A coolant pump's impeller is moulded in glass-filled PPS, which would creep loose if it gripped the shaft itself. Design the metal piece that sits in its hub and does the gripping.

Take the hub's front face as datum, measuring backward. The plastic hub is 22 mm across at the front, widens from 2 mm on as a cone 27° off the radial plane, and ends at 14 mm, where it is 28.5 mm across. The shaft is hardened bearing steel, 12 mm (+0, -0.013), and passes right through, 5.5 mm beyond the front.

The piece passes on 10 N m at peaks and up to 900 N of thrust, in coolant from -40 to 130 °C. It is pushed onto the shaft from the front with up to 10 kN, none of which may go through the plastic. The plastic should be stretched as little as possible. Quantity: 60,000 a year.

Gripping the shaft and sparing the plastic pull against each other, so the two jobs are split along the length. Only a thick collar, 22 mm across, grips, over 7 mm of an 11.965 mm bore. At the tightest fit, 0.041 mm, its outside grows by about 0.10%; a 16.5 mm bush with the same fit would grow by nearly twice that.

The nose in front is 16.5 mm across and drilled to 13.5, clear of the shaft. It reaches the hub's front face, where a hollow punch can push on it: 10 kN on its 71 mm² section is 140 MPa.

The collar lies 4.5 to 12 mm behind the front, with plastic on both faces, so it cannot pull out. Its knurl, drawn plain, stops it turning. Stainless 420 resists the coolant and expands no more than the shaft, so heat does not loosen the fit. The piece is turned from bar and reamed; a cone at each end of the grip leads the shaft in.

The model, in CadQuery:

```python
"""Hub insert, built about the shaft's axis: z runs forward, and the hub's front face, the brief's datum, lies at z = 20."""

from math import radians, tan
import cadquery as cq

SHAFT_D = 12
IMPELLER_END_FIT = 0.035  # 0.017 to 0.041 in tolerance: 15 N m at its loosest; at its tightest it stretches the plastic hub by 0.1%
BOSS_TOP = 20
INSERT_D, INSERT_MOUTH_D = 16.5, 13.5
INSERT_BACK, DRILL_POINT = 8, 118  # a drill's point leaves the cone at each end of the grip
COLLAR_D, COLLAR_TO, COLLAR_CHAMFER, COLLAR_ROOT_R = 22, 15.5, 0.8, 0.4
INSERT_BORE = SHAFT_D - IMPELLER_END_FIT
MOUTH_CONE = (INSERT_MOUTH_D - INSERT_BORE) / 2 / tan(radians(DRILL_POINT / 2))

r, collar = INSERT_D / 2, COLLAR_D / 2
bore, mouth = INSERT_BORE / 2, INSERT_MOUTH_D / 2

insert = (
    cq.Workplane("XZ")
    # the insert's outside, from its back to its front
    .moveTo(collar - COLLAR_CHAMFER, INSERT_BACK)
    .lineTo(collar, INSERT_BACK + COLLAR_CHAMFER)
    .lineTo(collar, COLLAR_TO - COLLAR_CHAMFER)
    .lineTo(collar - COLLAR_CHAMFER, COLLAR_TO)
    .lineTo(r + COLLAR_ROOT_R, COLLAR_TO)
    .tangentArcPoint((r, COLLAR_TO + COLLAR_ROOT_R), relative=False)
    .lineTo(r, BOSS_TOP)
    # the bore, from its front to its back
    .lineTo(mouth, BOSS_TOP)
    .lineTo(mouth, COLLAR_TO + MOUTH_CONE)
    .lineTo(bore, COLLAR_TO)
    .lineTo(bore, INSERT_BACK + MOUTH_CONE)
    .lineTo(mouth, INSERT_BACK)
    .close()
    .revolve(360, (0, 0, 0), (0, 1, 0))
)

result = insert
```
